Inside the magnetic release of a circuit breaker, a steel core must slide freely and stay insulated from the live coil round it. This part guides the core. Datum: the underside of the fixed core's flange, with the axis upright.
- The fixed core hangs 3.2 mm below the datum, 6.1 mm in diameter and knurled. Its flange is 7.6 mm across. It is already riveted in the yoke, and the part is held by it alone.
- The moving core is 5.5 mm in diameter and 11.5 mm long. At rest it must stand 2.4 mm below the fixed core, where a 3 N spring returns it after each trip.
- The part goes in from below with core, rod and spring already inside. It passes an 8.3 mm hole in the yoke, 14.1 to 15.6 mm below the datum, then the coil's 8.3 mm bore.
- The case leaves 18.1 mm below the datum.
- The coil heats up in service. 2 million a year.

A cup closed at the bottom does three jobs: it guides the core, stops it, and keeps the loose parts together while the release is put in. I mould it in flame-retardant PBT with 30% glass, which insulates and keeps its size near a warm coil.

The cup is 17.1 mm deep: 3.2 mm for the fixed core, 2.4 mm of stroke and 11.5 mm of moving core. Its rim meets the flange, so the mould sets the stroke and nobody has to adjust it. The floor is 0.9 mm thick, which leaves 0.1 mm to the case.

The bore is 5.64 mm at the floor, 0.07 mm clear of the core all round, and widens upward with 0.6° of draft. The outside tapers from 8.1 to 7.7 mm at the open end, which enters yoke and coil first. Core pin and cavity therefore both pull along the axis.

At the top, a 6.06 mm seat grips the 6.1 mm knurl by 0.04 mm. The wall there is still over 0.8 mm.

CAD program (CadQuery, mm):

```python
"""Coil tube, open end up.

Z = 0 is the inside of the floor; the datum, the underside of the fixed core's flange, is at the rim, Z = 17.1.
"""

import cadquery as cq

DRAFT = 0.6
PLAY = 0.1
CORE_D = 5.5
CORE_L = 11.5
CORE_TAIL = 1.5
STROKE = 2.4
POLE_D = 6.1
POLE_FLANGE = (7.6, 0.8)
POLE_GRIP = 0.04
TUBE_D, TUBE_FLOOR = 8.1, 0.9
YOKE_Y = (-19.4, -3)
YOKE_SPAN = YOKE_Y[1] - YOKE_Y[0]
POLE_L = YOKE_SPAN + CORE_TAIL - CORE_L - STROKE

POLE = [(POLE_D, POLE_L - POLE_FLANGE[1]), POLE_FLANGE]

length = CORE_L + STROKE + POLE[0][1]
floor = cq.Workplane("XY").circle(TUBE_D / 2).extrude(-TUBE_FLOOR)
bore = cq.Workplane("XY").circle(CORE_D / 2 + 0.07).extrude(length, taper=-DRAFT)
# seat of the fixed core
seat = (
    cq.Workplane("XY", origin=(0, 0, length))
    .circle((POLE_D - POLE_GRIP) / 2)
    .extrude(-(POLE[0][1] + PLAY))
)
tube = (
    cq.Workplane("XY")
    .circle(TUBE_D / 2)
    .extrude(length, taper=DRAFT)
    .union(floor)
    .cut(bore)
    .cut(seat)
)

result = tube
```
